Please design the housing body for a small servo drive, 3,000 a year. Heights are from the underside, widths from the middle.

The end plates are 42 wide and 50 high, upright to 38, then leaning in 35 degrees. They stand 69 apart; each squeezes a 0.8 gasket to 0.5. M3 screws sit at ±10.8/46.3 and ±14.5/4.2.

A motor of 32 diameter, axis at 30.4, slides in from the front and gives off 20 W; paste may fill the gap round it. The front plate is bolted to a metal plate, which takes up heat too; the air is at 22 °C. With the motor comes a board 37.6 wide and 1.6 thick, underside at 8.4. Below hang 1 mm chips and a soft pad, 22 wide and 2.5 thick, to be squeezed by 0.4, less the board's play in height.

From the rear come upright boards: a 31.8 disc on the motor's axis, with ears 30.6 wide from 39.6 to 42.2 and feet up to 35 wide, from 21.2 down to 7.6. Live pins at height 41, out to ±14, have pads 1.3 across, which need 1.5 clearance all round.

Everything slides in lengthwise, so one constant section can hold it all: an extrusion in 6063, sawn to length and anodised black. The motor's bore is extruded at 32.0 and bored to 32.4, which leaves a 0.2 film for the paste.

Ribs at 3.3 pitch shed part of the heat. In still air the housing passes about 0.2 W/K, so all 20 W would warm it by some 100 K; the metal plate must draw off a good share through the front plate. The ribs' grooves are 3.1 deep beside the motor, leaving 1.7 of wall, but only 1.5 deep beside the wider board chamber, where 1.5 remains. The board's slots have 0.2 play above and below. The floor lies at 5.3, which squeezes the pad by 0.4 with the board in the middle of its slots, and still by 0.2 once the pad has lifted the board against their tops. A 30 degree ramp at the front leads the pad onto it.

The screw channels open inward, so the die forms them as part of its core; they are tapped 9.5 deep. Round each one a land stands 0.5 proud of the end face. The plates seat on these lands, which set the gasket's squeeze. A widened slot at height 41 keeps metal away from the live pins.

CAD program (build123d, mm):

```python
"""Profile. x is the width from the middle, y the height from the underside, z the length from the rear end face; the rear lands reach to z = -0.5.

In the names below, x stands for the length from the rear plate's outer face, y for the width and z for the height.
"""

import math
from build123d import *

WIDTH, HEIGHT, LENGTH = 42, 50, 75
SHOULDER_Z, LEAN = 38, 35  # above this height the sides lean in by this angle
FOOT_R, SHOULDER_R, CROWN_R = 2, 6, 4
AXIS_Z = 30.4
REAR_T = 2
FRONT_T = 4
GASKET_GAP = 0.5
STOP_D, STOP_SHIFT = 5, 0.6  # the plates are screwed onto lands round the screw channels, which keep that gap
LEAD_IN = 0.3
BORE_LEAD_IN = 0.5
PROFILE_X = REAR_T + GASKET_GAP
FRONT_X = LENGTH - FRONT_T
PROFILE_L = FRONT_X - GASKET_GAP - PROFILE_X
CROWN_SCREW, FOOT_SCREW = (10.8, 46.3), (14.5, 4.2)
COVER_SCREWS = [(side * y, z) for y, z in (CROWN_SCREW, FOOT_SCREW) for side in (-1, 1)]
M3 = 3
M3_CORE = 2.5
TAP_DEPTH = 9.5
RIB_PITCH, GROOVE_W, RIB_R = 3.3, 1.8, 0.5
TOP_GROOVE_DEPTHS = (1, 1.7, 1.7)  # from each side to the middle; the outer ones leave the gasket its width at the crown screws
FLOOR_GROOVE_DEPTHS = (2.4, 0, 1.8, 3.2, 3.2, 3.2)  # from each side to the middle, none under the screw channel
FOOT_GROOVE_Z = 6.7
SIDE_GROOVE_Z, SHALLOW, DEEP = 11.8, 1.5, 3.1  # four shallow grooves beside the boards, four deep beside the motor
BORE_D, BORE_STOCK = 32.4, 0.2  # bored: the motor's heat crosses a thin film of gap filler to the ribs
CHAMBER_W, CHAMBER_TOP, LEDGE_Z = 36, 22.6, 7
FLOOR_W, FLOOR_Z = 23, 5.3
RAMP_L, RAMP_R, RAMP_DEPTH, RAMP_ANGLE = 21, 1.3, 0.8, 30  # leads the thermal pad onto the floor
EAR_ROOM_R = 2.15  # keeps the housing 1.5 from the pads of the bus lines
PORT_SLIT = 1.5  # the screw channels open inward
SLOT_PLAY, SLOT_SIDE_PLAY = 0.2, 0.25
BOARD_T = 1.6
POWER_W = 37.6
POWER_Z = 8.4
POWER_TOP = POWER_Z + BOARD_T
FINE_PITCH = 2
LINK_PINS, LINK_Z = 15, 41
LOW = (Align.CENTER, Align.CENTER, Align.MIN)


def row(count, pitch):
    return [(k - (count - 1) / 2) * pitch for k in range(count)]


def near(sketch, *points):
    """The corners of a sketch that lie nearest to these points and to their mirror images."""
    return [sketch.vertices().sort_by_distance((side * y, z, 0))[0] for y, z in points for side in (-1, 1)]


def envelope(inset=0):
    """The outline that profile, plates and gaskets share."""
    crown = WIDTH / 2 - (HEIGHT - SHOULDER_Z) * math.tan(math.radians(LEAN))
    half = [(WIDTH / 2, 0), (WIDTH / 2, SHOULDER_Z), (crown, HEIGHT)]
    with BuildSketch() as outline:
        Polygon(*half, *[(-y, z) for y, z in reversed(half)], align=None)
        for corner, radius in zip(half, (FOOT_R, SHOULDER_R, CROWN_R)):
            fillet(near(outline, corner), radius)
        if inset:
            offset(amount=-inset)
    return outline.sketch


def inward(y, z):
    """The direction in which a screw channel opens."""
    return 90 if z < AXIS_Z else math.degrees(math.atan2(AXIS_Z - z, -y))


STOPS = [(y, z + math.copysign(STOP_SHIFT, AXIS_Z - z)) for y, z in COVER_SCREWS]
SLOT_H = BOARD_T + 2 * SLOT_PLAY
SLOT_ENDS = [(side * (POWER_W / 2 + SLOT_SIDE_PLAY - SLOT_H / 2), POWER_Z + BOARD_T / 2) for side in (-1, 1)]
RAMP_Z = FLOOR_Z - RAMP_DEPTH + RAMP_R


def profile_room():
    """The inside as extruded: motor bore, board chamber, board slots and screw channels."""
    slot_y, slot_top, slot_bottom = POWER_W / 2 + SLOT_SIDE_PLAY, POWER_TOP + SLOT_PLAY, POWER_Z - SLOT_PLAY
    bore = BORE_D / 2 - BORE_STOCK
    on_bore = lambda z: (math.sqrt(bore ** 2 - (z - AXIS_Z) ** 2), z)
    with BuildSketch() as room:
        with Locations((0, AXIS_Z)):
            Circle(bore)
        for half, bottom, top in ((CHAMBER_W / 2, LEDGE_Z, CHAMBER_TOP), (FLOOR_W / 2, FLOOR_Z, CHAMBER_TOP), (slot_y, slot_bottom, slot_top)):
            with Locations((0, (bottom + top) / 2)):
                Rectangle(2 * half, top - bottom)
        with Locations((0, LINK_Z)):
            SlotCenterToCenter((LINK_PINS - 1) * FINE_PITCH, 2 * EAR_ROOM_R)
        fillet(near(room, on_bore(CHAMBER_TOP)), 0.9)
        fillet(near(room, (CHAMBER_W / 2, CHAMBER_TOP), (CHAMBER_W / 2, LEDGE_Z), (FLOOR_W / 2, FLOOR_Z), (FLOOR_W / 2, LEDGE_Z),
                    (slot_y, slot_top), (slot_y, slot_bottom)), 0.4)
        fillet(near(room, on_bore(LINK_Z - EAR_ROOM_R)), 0.2)
        with Locations(*COVER_SCREWS):
            Circle(M3_CORE / 2)
        for y, z in COVER_SCREWS:
            with Locations(Location((y, z, 0), (0, 0, inward(y, z)))):
                Polygon((0, -PORT_SLIT / 2), (1, -PORT_SLIT / 2), (3.4, -PORT_SLIT), (3.4, PORT_SLIT), (1, PORT_SLIT / 2), (0, PORT_SLIT / 2), align=None)
    return room.sketch


def groove(depth):
    """A round-bottomed groove that runs in along x, with the rounded edges of the ribs beside it."""
    r = GROOVE_W / 2
    lean = math.asin(max(RIB_R + r - depth, 0) / (r + RIB_R))  # in a shallow groove the two roundings meet, without a straight flank
    mouth, flank = (r + RIB_R) * math.cos(lean), r * math.cos(lean)
    top, foot = RIB_R * (1 - math.sin(lean)), depth - r * (1 - math.sin(lean))
    with BuildSketch() as cut:
        with BuildLine():
            Polyline((0, mouth), (-1, mouth), (-1, -mouth), (0, -mouth))
            for side in (-1, 1):
                RadiusArc((0, side * mouth), (top, side * flank), -side * RIB_R)
                if not lean:
                    Line((top, side * flank), (foot, side * flank))
            ThreePointArc((foot, flank), (depth, 0), (foot, -flank))
        make_face()
    return cut.sketch


def profile_section():
    sides = [(FOOT_GROOVE_Z, SHALLOW)] + [(SIDE_GROOVE_Z + k * RIB_PITCH, SHALLOW if k < 4 else DEEP) for k in range(8)]
    grooves = [(side * WIDTH / 2, z, 90 + side * 90, depth) for z, depth in sides for side in (-1, 1)]
    for z, turn, depths in ((HEIGHT, -90, TOP_GROOVE_DEPTHS), (0, 90, FLOOR_GROOVE_DEPTHS)):
        grooves += [(side * y, z, turn, depth) for y, depth in zip(row(2 * len(depths), RIB_PITCH), depths) if depth for side in (-1, 1)]
    with BuildSketch() as section:
        add(envelope())
        for y, z, turn, depth in grooves:
            add(Location((y, z, 0), (0, 0, turn)) * groove(depth), mode=Mode.SUBTRACT)
        add(profile_room(), mode=Mode.SUBTRACT)
    return section.sketch


section = profile_section()
with BuildSketch() as stops:
    with Locations(*STOPS):
        Circle(STOP_D / 2)
    add(section, mode=Mode.INTERSECT)
with BuildPart() as profile:
    extrude(section, PROFILE_L)
    for start in (-GASKET_GAP, PROFILE_L):
        extrude(Plane.XY.offset(start) * stops.sketch, GASKET_GAP, dir=(0, 0, 1))
    for start in (-GASKET_GAP, PROFILE_L + GASKET_GAP - TAP_DEPTH):
        with Locations(*[(y, z, start) for y, z in COVER_SCREWS]):
            Cylinder(M3 / 2, TAP_DEPTH, align=LOW, mode=Mode.SUBTRACT)
    with Locations((0, AXIS_Z)):
        Cylinder(BORE_D / 2, PROFILE_L, align=LOW, mode=Mode.SUBTRACT)
    # Lead-ins: at the rear for the upright boards; at the front for the motor, the power board and its thermal pad
    rear, front, axis = Location(), Location((0, 0, PROFILE_L), (0, 180, 0)), [(0, AXIS_Z)]
    for end, places, d, lead in ((rear, axis, BORE_D, BORE_LEAD_IN), (front, axis, BORE_D, BORE_LEAD_IN), (front, SLOT_ENDS, SLOT_H, LEAD_IN)):
        with Locations(end), Locations(*[(y, z, -GASKET_GAP) for y, z in places]):
            Cone(d / 2 + lead + GASKET_GAP, d / 2 - lead, 2 * lead + GASKET_GAP, align=LOW, mode=Mode.SUBTRACT)
    with BuildSketch(Plane(front)):
        with Locations((0, RAMP_Z)):
            SlotCenterToCenter(RAMP_L, 2 * RAMP_R)
    extrude(amount=1.5 * RAMP_R, taper=RAMP_ANGLE, mode=Mode.SUBTRACT)

result = profile.part
```
